We need the small gear that turns a robot about its vertical axis.

It sits on a servomotor's shaft, 28 mm across and 80 mm long from the motor's face, with an 8 mm wide key standing 3 mm out. It drives a hardened spur gear of 80 teeth, module 3, 20° pressure angle and 30 mm face width, at 150 mm centres. Measured from the motor's face, that gear lies between 48 and 78 mm. The pocket round the pinion is 80 mm across.

The motor gives 24 N m continuously and 75 N m at peak, in both directions, at up to 3,000 rpm. Play between the teeth shows at the end of a 3 m arm, so keep it small. The gears are greased and hard to reach. Make 300 a year.

Centres of 150 mm and an 80-tooth mate leave 20 teeth of module 3. The tip circle is 66 mm and clears the pocket by 7 mm all round.

At peak the teeth carry 75 / 0.030 = 2,500 N. Root bending is modest, 2,500 / (30 × 3 × 0.32) = 87 MPa. The contact pressure is about 625 MPa, reversing for years, and this asks for hard flanks. Hence 16MnCr5, hobbed and case-hardened, with the bore ground afterwards to run true.

The gear is 40 mm wide and ends flush with the shaft, so it covers the mate's 30 mm with 2 and 8 mm to spare. Teeth run over the full width, with no hub to turn. The teeth are thinned by only 0.15 mm, to keep the play small.

The bore is 0.04 mm over the shaft, for retaining compound; the key takes the torque. Between keyway and tooth root 8.5 mm of steel remain.

The model, in CadQuery:

```python
"""A1 pinion. Its z = 0 is the end toward the motor, 40 mm from the motor's face; z points to the shaft's free end."""

import math
import cadquery as cq

BOND = 0.04                          # on the diameter of a seat with retaining compound

MOTOR_SHAFT = 28
MOTOR_KEY_W = 8
GEAR_M = 3
PINION_Z = 20
GEAR_W = 30
BACKLASH = 0.15


def every(count, start=0):
    return tuple(start + 360 * k / count for k in range(count))


def polar(r, angle):
    return r * math.cos(math.radians(angle)), r * math.sin(math.radians(angle))


def flank(module, teeth, backlash):
    """Half a tooth as (radius, angle from its middle), from the root to the tip: 20 degree involute."""
    r = module * teeth / 2
    base, root, tip = r * math.cos(math.radians(20)), r - 1.25 * module, r + module
    involute = lambda at: math.tan(math.acos(base / at)) - math.acos(base / at)
    half = (math.pi * module / 2 - backlash) / (2 * r) + involute(r)
    points = [(at, math.degrees(half - involute(at))) for at in (base + (tip - base) * (k / 4) ** 1.5 for k in range(5))]
    return [(root, points[0][1])] + points


def spur_outline(teeth):
    side = flank(GEAR_M, teeth, BACKLASH)
    root, foot = side[0]
    tip = side[-1][0]
    shape = cq.Workplane("XY").moveTo(*polar(root, -foot))
    for a in every(teeth):
        rise = [polar(r, a - b) for r, b in side]
        fall = [polar(r, a + b) for r, b in reversed(side)]
        shape = (
            shape.lineTo(*rise[1])
            .spline(rise[2:], includeCurrent=True)
            .threePointArc(polar(tip, a), fall[0])
            .spline(fall[1:-1], includeCurrent=True)
            .lineTo(*fall[-1])
            .threePointArc(polar(root, a + 180 / teeth), polar(root, a + 360 / teeth - foot))
        )
    return shape.close()


PINION_W, PINION_BORE, HUB_KEY_OUT = GEAR_W + 10, MOTOR_SHAFT + BOND, 3.3

# A bore along z with a keyway on its +x side.
bore = cq.Workplane("XY").circle(PINION_BORE / 2).extrude(PINION_W)
keyway = cq.Workplane("XY").box(
    PINION_BORE / 2 + HUB_KEY_OUT, MOTOR_KEY_W, PINION_W, centered=(False, True, False)
)

result = spur_outline(PINION_Z).extrude(PINION_W).cut(bore).cut(keyway)
```
